A robot arm's base has a wiring box that is open at the rear. A steel plate carrying the cable sockets closes it, and this part seals the joint. All positions are from the middle of the opening.

- Box mouth: 180 wide × 128 high, corners R10, in a milled flat face.
- Cover plate: 210 × 158, 5 mm steel, corners R6.
- Eight M5 screws at x = ±33 and ±98, y = ±72. The two sides have no screw between top and bottom, a gap of 144 mm.
- The plate is to stand 1 mm off the face when screwed down.
- Keep out hose water (IP65). The plate comes off for service.
- 300 a year.

The long gap between screws decides the material. Solid rubber would want roughly 1 MPa to seal. On a rim 15 mm wide and 144 mm long that is about 2 kN, which would bow the plate outward halfway between the screws. Closed-cell EPDM foam seals at a small fraction of that pressure and doesn't soak up water.

The sheet is 1.5 mm thick and is squeezed by a third to the 1 mm asked. The screws are driven to that gap, not to full torque.

The outline follows the plate and the window follows the mouth, which leaves a rim of 15 mm all round. The 5.5 mm screw holes keep 5.25 mm of foam toward the inside and 4.25 mm toward the outside. The gasket is laser-cut, so it needs no cutting die.

The part in CadQuery (millimetres):

```python
"""Box gasket."""

import cadquery as cq

FOAM_SHEET = 1.5  # closed-cell EPDM, soft enough to seal under the socket plate, whose screws stand far apart; they are driven until it is 1 thick
CLEAR = {3: 3.4, 4: 4.5, 5: 5.5, 6: 6.6, 8: 9, 10: 11, 12: 13.5}
BASE_PARTING = 10
BOX_WIDTH = 215
BOX_TOP = 170
BOX_MOUTH = (180, 128)

BOX_SCREWS = [(u, v) for u in (-98, -33, 33, 98) for v in (-72, 72)]  # from the middle of the socket plate

window = cq.Workplane("XY").rect(*BOX_MOUTH).extrude(FOAM_SHEET).edges("|Z").fillet(10)

result = (
    cq.Workplane("XY")
    .rect(BOX_WIDTH - 5, BOX_TOP - BASE_PARTING - 2)
    .extrude(FOAM_SHEET)
    .edges("|Z")
    .fillet(6)
    .cut(window)
    .cut(cq.Workplane("XY").pushPoints(BOX_SCREWS).circle(CLEAR[5] / 2).extrude(FOAM_SHEET))
)
```
